We need a bracket for the moving end of a drag chain on a travelling gantry.

It mounts on the inner face of a vertical steel plate, which has two M6 threads 70 mm apart along the travel. Take the point midway between them as datum. The plate ends 41 mm below it, and a cover reaches outboard from the plate 45 mm below it. The chain's end fitting is 167 mm wide, 45 mm long and 36 mm high. It must sit level, with its underside 97 mm below the datum and its middle 105 mm outboard of the plate's inner face. Its two M5 holes are 140 mm apart across the travel and 41 mm behind the datum.

At full travel 1.3 m of chain and leads hangs free from the fitting, at about 3 kg/m. The gantry moves at 250 mm/s in wood dust. 120 a year.

The chain has to sit outboard of a plate whose threads face inboard, so the arm hangs down the inner face, passes under the plate's edge and turns outward. One bend does this: a 5 mm S235 strip, 110 mm wide, laser-cut, bent to a 5 mm inside radius and powder-coated.

The upright leg reaches 112 mm above the shelf's top face and has two 6.6 mm holes. The shelf runs 211 mm outboard, past the whole width of the fitting, with two 5.5 mm holes for it. The chain then passes under the cover with 16 mm to spare.

The free run weighs 38 N with its centre 0.65 m away, so it twists the shelf with 25 N m. On a 110 x 5 mm section that is about 27 MPa. Bending from the same weight at 105 mm adds about 9 MPa. Both are low for S235, so the shelf needs no rib.

The model, in build123d:

```python
"""Y chain arm. The origin lies on the plate's inner face, 97 mm below the datum and level with the shelf's top; x is outboard, y to the rear, z up."""

import math
from build123d import *

SIDES = (1, -1)
CLEAR = {4: 4.5, 5: 5.5, 6: 6.6, 8: 9, 10: 11}  # ISO 273 medium
STRETCHER_TOP = 200
UPRIGHT_X = 760
TRAY_T = 3
Y_ARM_T = 5
Y_CHAIN_R = 125
CHAIN_END_BOLTS = [(36, s * 70) for s in SIDES]
Y_TRAY_X = 865
Y_TRAY_W = 212
Y_CHAIN_FIXED = 1700
Y_CHAIN_MOVING = 1100
Y_TRAY_FLOOR = STRETCHER_TOP + TRAY_T
Y_ARM_Z, Y_ARM_YS, Y_ARM_BOLTS, Y_ARM_BOLT_Z = Y_TRAY_FLOOR + 2 * Y_CHAIN_R, (1040, 1150), (1060, 1130), 550
UP = (0, 0, 1)
RIGHT = (1, 0, 0)
LEFT = (-1, 0, 0)
BACK = (0, 1, 0)
BELOW = (Align.CENTER, Align.CENTER, Align.MAX)


def frame(origin, z=UP, x=None):
    return Location(Plane(origin, x_dir=x or (BACK if abs(z[0]) > 0.9 else RIGHT), z_dir=z))


def on(normal, points):
    """Places on a face, their z pointing out of it."""
    return [frame(p, normal) for p in points]


def drill(places, d, depth):
    with Locations(*places):
        Cylinder(d / 2, depth, align=BELOW, mode=Mode.SUBTRACT)


def bent(stations, t, plane=Plane.XY, inner=0):
    """Sheet bent to an inner radius, of t if none is given. One face runs through the stations (x, y, z from, z to) of the plane; the metal lies to the right of it."""
    spots = [Vector(s[0], s[1]) for s in stations]
    ways = [(b - a).normalized() if (b - a).length else None for a, b in zip(spots, spots[1:])]
    ways = [w or ways[k - 1] for k, w in enumerate(ways)]
    ends = [[spots[k], spots[k + 1], stations[k][2:], stations[k + 1][2:]] for k in range(len(ways))]
    with BuildPart() as sheet:
        for k in range(1, len(ways)):
            turn = math.atan2(ways[k - 1].cross(ways[k]).Z, ways[k - 1].dot(ways[k]))
            if abs(turn) < 1e-6:
                continue
            radius = (inner or t) + (0 if turn > 0 else t)
            back = radius * math.tan(abs(turn) / 2)
            near = [[v + (w - v) * back / (spots[j] - spots[k]).length for v, w in zip(stations[k][2:], stations[j][2:])] for j in (k - 1, k + 1)]
            span = max(n[0] for n in near), min(n[1] for n in near)
            ends[k - 1][1], ends[k - 1][3], ends[k][0], ends[k][2] = spots[k] - ways[k - 1] * back, span, spots[k] + ways[k] * back, span
            start, out = ends[k - 1][1], ways[k - 1].cross(Vector(UP))
            edge = [plane.from_local_coords(start + out * d + Vector(0, 0, z)) for d, z in ((0, span[0]), (t, span[0]), (t, span[1]), (0, span[1]))]
            centre = plane.from_local_coords(start - out * math.copysign(radius, turn))
            revolve(Face(Wire.make_polygon(edge)), Axis(centre, plane.z_dir * math.copysign(1, turn)), math.degrees(abs(turn)))
        for way, (a, b, first, last) in zip(ways, ends):
            if (b - a).length:
                flat = [plane.from_local_coords(p + Vector(0, 0, z)) for p, z in ((a, first[0]), (b, last[0]), (b, last[1]), (a, first[1]))]
                extrude(Face(Wire.make_polygon(flat)), t, dir=plane.from_local_coords(way.cross(Vector(UP))) - plane.origin)
    return sheet.part


def strip(points, width):
    return [(*p, -width / 2, width / 2) for p in points]


Y_CHAIN_ENDS = [frame((Y_TRAY_X, y, z), UP, BACK) for y, z in ((Y_CHAIN_FIXED, Y_TRAY_FLOOR), (Y_CHAIN_MOVING, Y_ARM_Z))]


def holes_of(location, pattern, origin=(0, 0, 0)):
    return [Pos(-Vector(origin)) * location * Pos(x, y) for x, y in pattern]


reach = Y_TRAY_X + Y_TRAY_W / 2 - UPRIGHT_X
with BuildPart() as arm:
    add(bent(strip([(0, Y_ARM_BOLT_Z + 15 - Y_ARM_Z), (0, 0), (reach, 0)], Y_ARM_YS[1] - Y_ARM_YS[0]), Y_ARM_T, Plane.XZ))
    drill(on(LEFT, [(-Y_ARM_T, y - sum(Y_ARM_YS) / 2, Y_ARM_BOLT_Z - Y_ARM_Z) for y in Y_ARM_BOLTS]), CLEAR[6], Y_ARM_T)
    drill(holes_of(Y_CHAIN_ENDS[1], CHAIN_END_BOLTS, (UPRIGHT_X, sum(Y_ARM_YS) / 2, Y_ARM_Z)), CLEAR[5], Y_ARM_T)

result = arm.part
```
